- One of two parallel legs that form a front suspension arm of a light electric cart. Four arms a cart, so 2,400 legs a year.
- Inner end: joins a steel sleeve, 22 mm outside and 106 mm long, which turns on the frame.
- Outer end: joins a steel eye, 22 mm outside and 26 mm long, on the wheel's upright.
- The two axes are parallel and 190 mm apart. The leg crosses both squarely, 38.5 mm from the sleeve's middle.
- In the lower arms a damper stands on both legs, 138 mm from the inner axis.
- Load: a wheel pushes up at the outer axis with 0.83 kN, and three times that in bumps.
- Road spray and grit.

The lower arm sets the section. Between damper and outer axis is 190 − 138 = 52 mm, so the wheel bends the arm with 830 × 52 = 43 N m, or 22 N m a leg. Box of 20 × 20 × 2 in S355 has, with its rounded corners, a modulus of about 725 mm³: 30 MPa standing and 89 in a bump. The upper arm carries no damper, but with one section for all eight there is one length to saw and one jig.

A square box gives the damper's bracket a flat seat, which round tube would not. It is also narrower than the 26 mm eye, so there is a ledge to weld on both sides.

The leg is sawn 178 mm long. A 22 mm cutter centred on each axis hollows the ends, so they cup the sleeve and the eye, and the fillet weld runs against a close joint.

The part in build123d (millimetres):

```python
"""Wishbone leg. It lies along x with the origin at its middle; the inner and outer axes run along y, 95 mm to either side."""

from build123d import *

SIDES = (1, -1)  # the leg's two ends
LEG = (20, 20, 2, 3)
SLEEVE_D = 22
ARM_X = (80, 270)
X, Y, Z = Vector(1, 0, 0), Vector(0, 1, 0), Vector(0, 0, 1)


def at(origin, z=Z, x=None):
    """The place with this origin whose z axis, and x axis if given, point these ways."""
    z = Vector(z).normalized()
    x = Vector(x) if x is not None else (X if abs(z.X) < 0.9 else Y)
    return Location(Plane(Vector(origin), x - z * x.dot(z), z))


def bores(holes):
    """The cutters for holes given as (middle, direction, diameter, length)."""
    return [Solid.make_cylinder(d / 2, length, Plane(at(Vector(p) - Vector(way).normalized() * (length / 2), way))) for p, way, d, length in holes]


def span(pair):
    return pair[1] - pair[0]


section = LEG
length = span(ARM_X) - 12
holes = [((s * span(ARM_X) / 2, 0, 0), Y, SLEEVE_D, 30) for s in SIDES]

w, h, wall, r = section
with BuildPart() as tube:
    with BuildSketch(Plane.YZ):
        RectangleRounded(w, h, r)
        RectangleRounded(w - 2 * wall, h - 2 * wall, r - wall, mode=Mode.SUBTRACT)
    extrude(amount=length / 2, both=True)
    if holes:
        add(bores(holes), mode=Mode.SUBTRACT)

result = tube.part
```
